We need 200 a year of the flexible link that serves as the middle joint of each finger in a powered glove, joining two rigid segments across a 16 mm gap and keeping its length while the joint bends from 0 to 70 degrees, mostly working near 33. It lies in slots 6.3 mm wide and 0.5 mm high, whose lower lips fall away on R20 over the last 4 mm beside the gap, and is held by pairs of 1 mm pins standing 2.65 mm each side of the centreline, 10.5 mm behind the gap and 5 mm ahead of it. The pull along it reaches 32 N, it should last 150,000 full bends, and it must come out for replacement once the pins are punched out.

A joint that bends but must not stretch suits a leaf of spring steel: 301 strip, 6 mm wide and 0.15 mm thick, laser-cut and then rolled.

I roll it to 33 degrees, the angle where it mostly works. From there to a full 70 degrees is 0.65 rad; over the 24 mm that bend, that gives 190,000 × 0.075 × 0.65 / 24 = about 385 MPa. Flat strip would see about 725 MPa on every full bend. The curve spans 24 mm, the gap and both 4 mm lips. These figures are for an even bend; the pull crowds it toward the lips' edges and raises the stress there, so the life test needs the pull as well.

Notches in the edges hold it, 1.05 mm long for the 1 mm pins and 31.5 mm apart along the strip. They leave a 4 mm neck, where 32 N makes only 32 / (4 × 0.15) = 53 MPa. The strip ends 1.8 mm beyond the pins' centres, so it is 35.1 mm long. Nothing is bonded, so a worn blade is free when its pins are out. Its life still has to be tested.

The model, in build123d:

```python
"""PIP bottom blade, for the finger's middle joint. The origin is at mid-thickness of its rear end, 12.3 mm behind the gap; x runs forward, and the strip curls toward -z."""

import math
from build123d import *

HAND_HEIGHT, HAND_PITCH = 215, 55
HAND = Pos(0, 0, HAND_HEIGHT) * Rot(0, -HAND_PITCH, 0)
SIDES = (-1, 1)  # thumb side, little-finger side
PLAY = 0.15  # a side, between printed pieces
BLADE_W, BOTTOM_T, TOP_T, DRIVE_W, DRIVE_T = 6, 0.15, 0.18, 4, 0.18
BOTTOM_Z, SPACING, TOP_Z = 0.9, 4.4, 5.5  # the top blade lies on the drive blade and backs it against buckling
DRIVE_Z = BOTTOM_Z + SPACING
LAYERS = ((BOTTOM_Z, BOTTOM_T), (DRIVE_Z, DRIVE_T), (TOP_Z, TOP_T))
PIN_D = 1
PIN_HOLE, PIN_END, NOTCH_R = 1.05, 1.8, 0.4  # the pins are free in the blades
PIN_Y = (DRIVE_W + PIN_D) / 2 + PLAY
TIP_L = 11
GAPS, POSE, SPANS = (14, 16, 10), (23, 33, 28), (60, 70, 45)
MOUTHS, STOP_PINS, ROOT_PINS = (4, 4, 3), (8, 10.5, 4.5), (5, 5, 4)  # length of the mouths at each gap, and the pins behind and before it
BOWING = (0.7, 1.3, 0.1)  # pushed blades bow outward: what that adds to each top blade's slide, and to the stroke
PROXIMAL_L = {"index": 37, "middle": 41, "ring": 32, "little": 27}
MEDIAL_L = {"index": 19, "middle": 22, "ring": 19, "little": 18}
FINGER_PITCH = 20
OUTER_Z = -2.6
OUTER_Y = 1.5 * FINGER_PITCH
STROKE = SPACING * math.radians(sum(SPANS)) + sum(BOWING)
BENT = SPACING * math.radians(sum(POSE)) / STROKE  # the share of its stroke that a half-closed finger has used
RANGES = [(-max(angle, span * BENT), span - min(angle, span * BENT)) for angle, span in zip(POSE, SPANS)]  # from straight to the whole span, and a few degrees past one of these
COUPLER_X = -43
SLIDER_REAR = COUPLER_X + 5
CUT = Mode.SUBTRACT


def step(run):
    if not isinstance(run, tuple):
        return Pos(run, 0, 0)
    angle, radius = run
    centre = -math.copysign(radius, angle)
    return Pos(0, 0, centre) * Rot(0, angle, 0) * Pos(0, 0, -centre)


def end_of(runs):
    at = Location()
    for run in runs:
        at *= step(run)
    return at


def side_view(runs, thickness, start=Location()):
    def edge_point(at, side):
        point = (at * Pos(0, 0, side * thickness / 2)).position
        return point.X, point.Z

    with BuildSketch(Plane.XZ) as view:
        with BuildLine():
            at = start
            Line(edge_point(at, -1), edge_point(at, 1))
            for run in runs:
                for side in SIDES:
                    if isinstance(run, tuple):
                        ThreePointArc(edge_point(at, side), edge_point(at * step((run[0] / 2, run[1])), side), edge_point(at * step(run), side))
                    else:
                        Line(edge_point(at, side), edge_point(at * step(run), side))
                at = at * step(run)
            Line(edge_point(at, -1), edge_point(at, 1))
        make_face()
    return view.sketch


class Digit:
    """A chain of segments. Joint k lies in the gap between fronts[k] and rears[k]; each place is on a segment's underside."""

    def __init__(self, name, base, lengths, gaps, pose, ranges, mouths, stop_pins, root_pins, layers, blade_x, bowing=(0, 0)):
        self.name, self.lengths, self.gaps, self.pose, self.ranges = name, lengths, gaps, pose, ranges
        self.mouths, self.stop_pins, self.root_pins, self.blade_x, self.bowing = mouths, stop_pins, root_pins, blade_x, bowing
        (self.bottom_z, self.bottom_t), (self.middle_z, self.middle_t), (self.top_z, self.top_t) = layers
        self.joints = range(len(gaps))
        self.fronts, self.rears = [base], []
        for k in self.joints:
            self.rears.append(self.fronts[k] * Pos(-mouths[k], 0, self.bottom_z) * step(self.bend(k, self.bottom_z)) * Pos(-mouths[k], 0, -self.bottom_z))
            self.fronts.append(self.rears[k] * Pos(lengths[k], 0, 0))

    def bend(self, k, z):
        """The bend of a layer at height z, through gap k and its two mouths. The bottom blade keeps its length."""
        return self.pose[k], (self.gaps[k] + 2 * self.mouths[k]) / math.radians(self.pose[k]) + z - self.bottom_z

    def pivot(self, k):
        angle, radius = self.bend(k, self.bottom_z)
        return self.fronts[k] * Pos(radius * math.tan(math.radians(angle / 2)) - self.mouths[k], 0, self.bottom_z)

    def lap(self, k, pins):
        """The flat end of a blade that is pinned beside gap k."""
        return pins[k] + PIN_END - self.mouths[k]

    def bottom_runs(self, k):
        return [self.lap(k, self.stop_pins), self.bend(k, self.bottom_z), self.lap(k, self.root_pins)]

    def top_slide(self, k):
        """How far top blade k slides into its pocket, and out of it."""
        return [abs(math.radians(angle)) * (self.top_z - self.bottom_z) + bow for angle, bow in zip(self.ranges[k], (0, self.bowing[k]))]

    def top_runs(self, k):
        return [self.lap(k, self.stop_pins) + self.top_slide(k)[1], self.bend(k, self.top_z), self.lap(k, self.root_pins)]

    def middle_runs(self):
        runs = []
        for k, length, mouth in zip(self.joints, (-self.blade_x, *self.lengths), (0, *self.mouths)):
            runs += [length - mouth - self.mouths[k], self.bend(k, self.middle_z)]
        return runs + [self.lap(-1, self.root_pins)]

    def pins(self, n):
        """The pins of segment n, the base being 0: a pair at each gap, but in the tip one pin through all three blades."""
        if n == len(self.gaps):
            return [(self.root_pins[-1], 0)]
        rows = (self.root_pins[n - 1], self.lengths[n - 1] - self.stop_pins[n]) if n else (-self.stop_pins[0],)
        return [(x, side * PIN_Y) for x in rows for side in SIDES]


def finger(name, y, z):
    return Digit(name, HAND * Pos(0, y, z), (PROXIMAL_L[name], MEDIAL_L[name], TIP_L), GAPS, POSE, RANGES, MOUTHS, STOP_PINS, ROOT_PINS, LAYERS, SLIDER_REAR, BOWING)


INDEX = finger("index", -OUTER_Y, OUTER_Z)


def pin_hole(x):
    with BuildSketch() as hole:
        with Locations((x, 0)):
            Circle(PIN_HOLE / 2)
    return hole.sketch


def pin_notches(x, slide=0):
    """Notches in both edges, for a pair of pins. Long ones let a top blade slide, and their ends are the joint's stops."""
    with BuildSketch() as notches:
        with Locations([(x + slide / 2, side * BLADE_W / 2) for side in SIDES]):
            RectangleRounded(slide + PIN_HOLE, BLADE_W - DRIVE_W, NOTCH_R)
    return notches.sketch


def root_cut(digit, k):
    return pin_hole(-PIN_END) if k == digit.joints[-1] else pin_notches(-PIN_END)


def bottom_pattern(digit, k):
    return digit.bottom_runs(k), BLADE_W, digit.bottom_t, pin_notches(PIN_END), root_cut(digit, k)


def pierced_strip(runs, width, thickness, rear, front):
    with BuildPart() as strip:
        extrude(side_view(runs, thickness), amount=width / 2, both=True)
        for cut in filter(None, (rear, end_of(runs) * front)):
            extrude(cut, amount=PIN_D, both=True, mode=CUT)
    return strip.part


digit = INDEX
k = 1

result = pierced_strip(*bottom_pattern(digit, k))
```
